- Passes a screw's clamping force through a hollow beam, to press an arm tube against the beam's front wall without crushing the rear one.
- Datum: the mouth of a drilled cone inside the arm tube's front wall, 12.3 across, 118° included, narrowing forward to a 9 mm hole.
- Behind it, the tube's rear wall and the beam's rear wall have 12.3 mm holes in line. The beam's outer rear face is 34 mm behind the datum.
- An M8 x 50 cap screw, head 13 across, enters from behind. Its nut begins 6 mm in front of the datum and is 6.5 long.
- The head must not touch the beam.
- Clamping force: 5 kN. The arm brings 27 N m.
- Dry interior; 600 a year.

If the screw head pulled on the beam's rear wall, the hollow section would give and the joint would loosen. So the force needs a solid path from the head to the arm tube's front wall: a plain sleeve.

It is 12 mm outside, to pass the 12.3 mm holes, and 8.5 mm inside, to clear the M8 screw. That leaves 56 mm² of steel, and 5,000/56 = 89 MPa. The front end is turned to the same 118° as the drilled cone, so it seats on a ring of surface and centres itself.

At 37 mm long, it ends 1.9 mm behind the beam. The head therefore bears on the sleeve only, and the screw still reaches right through the nut.

Free-cutting steel 11SMnPb30 suits a small part turned complete from bar. Blackening is enough protection indoors and adds almost no thickness to the fits.

The part in CadQuery (millimetres):

```python
"""Shoulder sleeve. Its front end is at z = 0, 1.1 in front of the datum, and z runs to the rear."""

import math
import cadquery as cq

MAST = 40
BEAM_WALL = 3
SEAT_ANGLE = 118
BEAM_SLEEVE = (12, 8.5, MAST - BEAM_WALL)  # goes through the rear walls of beam and arm tube and stands in the cone of the tube's front wall, so that the screw clamps solid steel


def seat_height(diameter):
    """From the point of the seat's cone to where it has that diameter."""
    return diameter / 2 / math.tan(math.radians(SEAT_ANGLE / 2))


outside, inside, length = BEAM_SLEEVE
nose = seat_height(outside) - seat_height(inside)
sleeve = (
    cq.Workplane("XZ")
    .polyline([(inside / 2, 0), (outside / 2, nose), (outside / 2, length), (inside / 2, length)])
    .close()
    .revolve(360, (0, 0, 0), (0, 1, 0))
)

result = sleeve
```
